A tall spray boom is steadied by a bracket clamped to a 40 mm square steel post, and this is the loose half of the clamp. Taking the post's axis as datum, two M6 bolts run past it 24 mm to each side and screw into the bracket's threaded plate on the far face. The post's corners are rounded, so its flat face ends 15.5 mm from the axis. Each bolt pulls with 4 kN; the clamp must stay put on the coated post but be movable when the boom is adjusted. Daily washing and crop chemicals. 100 a year.

A flat plate across the post, drawn up by both bolts, grips without drilling the post and can slide when loosened. A bent strap would give no better hold on a flat face.

The bolts pull 8.5 mm outside the post's flat, so each bends the plate by 4,000 × 0.0085 = 34 N m. At 28 mm wide and 7.94 mm thick the section is 294 mm³ and sees 116 MPa. In 4.76 mm sheet it would be about 320 MPa, and S235 would bend for good.

The plate is 68 mm long, which leaves 10 mm beyond each bolt's centre. Holes of 6.6 mm let the M6 bolts find the threads opposite. Corners are rounded to 4 mm. It is laser-cut, tumbled to take off the burrs that would scratch the post's coating, and zinc plated.

The model, in CadQuery:

```python
"""Post clamp."""

import cadquery as cq

T8 = 7.94
CLEAR = {3: 3.4, 4: 4.5, 5: 5.5, 6: 6.6, 8: 9, 10: 11, 12: 13.5}
CLAMP_H = 28
CLAMP_END = 10
POST_CLAMP_X = 24


def strap_plate(length, width, t, holes=(), d=0, r=4):
    plate = (
        cq.Workplane("XY")
        .rect(length, width)
        .extrude(t)
        .edges("|Z")
        .fillet(r)
    )
    if holes:
        plate = plate.cut(
            cq.Workplane("XY").pushPoints(holes).circle(d / 2).extrude(t)
        )
    return plate


x = POST_CLAMP_X
d = CLEAR[6]

result = strap_plate(2 * (x + CLAMP_END), CLAMP_H, T8, [(-x, 0), (x, 0)], d)
```
